We need the upper part of a toy puppy's tail, 200,000 a year. It covers the on-off switch and is a handle for every child. Measure from the floor under the front axle: x forward, z up.

- **Stump on the body:** round, about 25 mm across, centred on x = −109.4. Its top passes through x = −96, z = 121.2 and falls 14° toward the rear. At x = −113.5 it has a 5.7 mm socket with its floor at z = 115.5, and a 2.9 mm hole through that 1.5 mm floor, reached from below.
- **Switch:** stands on the stump, in a cradle about 6 mm square and as high as the switch, centred at x = −104, its top at z = 130.75. It must not lift.
- **Button:** 3.6 mm wide, sweeping z = 123.4 to 129.6, its front at x = −96.8. Its flange, 5.6 mm wide, has its front at x = −100.
- **Tongue on the stump:** 3.8 mm wide, its front at x = −98.5, its top at z = 122.9. It closes the button's window from below.

The tail goes on from above, over the fitted button. It must hold 90 N upward at x = −109.5 for 10 s. Glossy pink, indoor use.

The pull acts 4 mm ahead of the socket. The tail stands on its spigot in the socket, with 0.1 mm of air under its rim, so it tips first about the spigot's rear edge and the fastening sees up to 90 × 6.7 / 2.7 = 223 N. One 2.6 × 8 tapping screw takes it: 4.4 mm of full thread gives 6.2 MPa of shear, about half of what HIPS bears.

I mould the tail in pink HIPS with a 1.5 mm wall. At the front of the tip it grows to 3.1 mm, because the tip curls forward over a core that draws straight down. That spot sets the cooling time and its gloss can sink, so look at it on the first mouldings. The screw's boss ends in a 5.4 mm spigot that enters the socket. It is cored 19 mm deep so that it is no solid lump, and a thin rib ties it to the rear wall. A plain 1.2 mm rib would have no draft over about 15 mm of draw, and at 80% of the wall it would leave a sink line in the gloss. So the rib is 0.9 mm thick at its top, 60% of the wall, and 0.6° of draft on each side thins it to just under 0.6 mm at the open edge.

A flat at x = −98.5 gives the button a 1.1 mm wall to work through, and leaves the button 1.7 mm proud. The window is 4 mm wide and runs down to the open edge, so the tail can drop over the button while the wider flange stays behind it. A slim post ends 0.1 mm above the switch and keeps it down.

The model, in FreeCAD:

```python
"""Tail."""

import math

import FreeCAD as App
import Part
from FreeCAD import Vector

RIB_EDGE = 0.55  # the rib's foot; its draft brings it to 0.9 at its top
DRAFT = 1
BORE_DRAFT = 0.7
LEAST_DRAFT = 0.6
SEAM_GAP = 0.1
PILOT_D = 2.15
BOSS_D = 5.5
TAIL_ROWS = ((96, -109.3, 14.4), (105, -109.4, 13.7), (114, -109.4, 13), (120, -109.3, 12.3), (126, -108.8, 11.3), (131, -107.9, 10.2), (136, -106.4, 9),
             (140, -104.8, 7.9), (143, -103.7, 6.7), (145.6, -103, 4.8), (147, -102.7, 2.5), (147.4, -102.7, 0.5))
TAIL_ROOM_ROWS = ((95, -109.3, 12.9), (105, -109.4, 12.2), (114, -109.4, 11.5), (120, -109.3, 10.8), (126, -108.8, 9.8), (131, -108, 8.7), (136, -106.7, 7.1),
                  (140, -105.3, 5.5), (143, -104, 3.9), (145, -103, 2.2))
TAIL_DECK = App.Placement(Vector(-96, 0, 121.2), App.Rotation(Vector(0, 1, 0), -14))
TAIL_SCREW_X = -113.5
TAIL_JOINT_Z = 115.5
TAIL_PILOT = 19
PANEL_X, PANEL_TOP, PANEL_WALL = -98.5, 132, 1.1  # the flat round the slider
WINDOW_Z, WINDOW_WIDE, WINDOW_HIGH = 126.5, 4, 7.2
SWITCH_X = -105.8
SWITCH_L = 8.5
SWITCH_H = 3.5


def slope(degrees):
    return math.tan(math.radians(degrees))


def half_space(placement):
    """A block large enough to hold all that lies above the placement's XY plane."""
    block = Part.makeBox(100, 100, 100, Vector(-50, -50, 0))
    return block.transformed(placement.toMatrix())


def widened(corners, grow):
    """The counterclockwise corners (x, y) with each side moved outward by grow."""
    points = [Vector(x, y, 0) for x, y in corners]
    moved = []
    for i, corner in enumerate(points):
        a = (corner - points[i - 1]).normalize()
        b = (points[(i + 1) % len(points)] - corner).normalize()
        out_a, out_b = Vector(a.y, -a.x, 0), Vector(b.y, -b.x, 0)
        p = corner + (out_a + out_b) * (grow / (1 + out_a.dot(out_b)))
        moved.append((p.x, p.y))
    return moved


def ruled(sections):
    """A solid with flat sides through the sections, each a list of points."""
    return Part.makeLoft([Part.makePolygon(points + points[:1]) for points in sections], True, True)


def post(d, long, draft=DRAFT):
    """d across at its free end, on z = 0, and growing toward its root."""
    return Part.makeCone(d / 2, d / 2 + long * slope(draft), long)


def pilot(deep):
    """A screw's cored hole, from its mouth on z = 0."""
    return post(PILOT_D, deep, -BORE_DRAFT)


def tail_skin(rows):
    profile = Part.BSplineCurve()
    profile.interpolate([Vector(*row) for row in rows])
    sections = []
    for z, x, r in profile.discretize(Number=36):
        center = Vector(x, 0, z)
        circle = Part.makeCircle(r, center)
        circle.rotate(center, Vector(0, 0, 1), 180)  # the seam runs down the rear
        sections.append(Part.Wire(circle))
    return Part.makeLoft(sections, True, False, False, 8)


def tail_panel():
    """The flat recess round the switch's slider."""
    corners = ((PANEL_X, PANEL_TOP), (PANEL_X, TAIL_JOINT_Z), (PANEL_X + 6, TAIL_JOINT_Z), (PANEL_X + 6, PANEL_TOP + 3))
    return ruled([[Vector(x, y, z) for x, z in widened(corners, abs(y) * slope(DRAFT))] for y in (-12, 0, 12)])


screw = Vector(TAIL_SCREW_X, 0, TAIL_JOINT_Z)

room = tail_skin(TAIL_ROOM_ROWS)
wall = App.Placement(Vector(PANEL_X - PANEL_WALL, 0, TAIL_DECK.Base.z),
                     App.Rotation(Vector(0, 0, 1), Vector(1, 0, slope(LEAST_DRAFT))))
room = room.cut(half_space(wall))
# ties the screw's boss to the rear wall
foot = ((-10, -RIB_EDGE / 2), (0, -RIB_EDGE / 2), (0, RIB_EDGE / 2), (-10, RIB_EDGE / 2))
rib = ruled([[Vector(x, y, z) for x, y in widened(foot, z * slope(LEAST_DRAFT))] for z in (0, 20)])
room = room.cut(rib.translated(Vector(TAIL_SCREW_X, 0, TAIL_JOINT_Z - 1)))
room = room.cut(post(BOSS_D, 30).translated(screw))
# holds the switch down
room = room.cut(post(2.5, 15).translated(Vector(SWITCH_X + SWITCH_H / 2, 0, WINDOW_Z + SWITCH_L / 2 + SEAM_GAP)))

tail = tail_skin(TAIL_ROWS)
tail = tail.common(half_space(TAIL_DECK * App.Placement(Vector(0, 0, SEAM_GAP), App.Rotation())))
tail = tail.cut(room).cut(tail_panel())
tail = tail.fuse(Part.makeCylinder(BOSS_D / 2 - 0.05, 3, screw))
tail = tail.cut(pilot(TAIL_PILOT).translated(screw))
tail = tail.cut(Part.makeBox(8, WINDOW_WIDE, 15, Vector(SWITCH_X + SWITCH_H + 1.5, -WINDOW_WIDE / 2, WINDOW_Z + WINDOW_HIGH / 2 - 15)))

result = tail.removeSplitter()
Part.show(result)
```
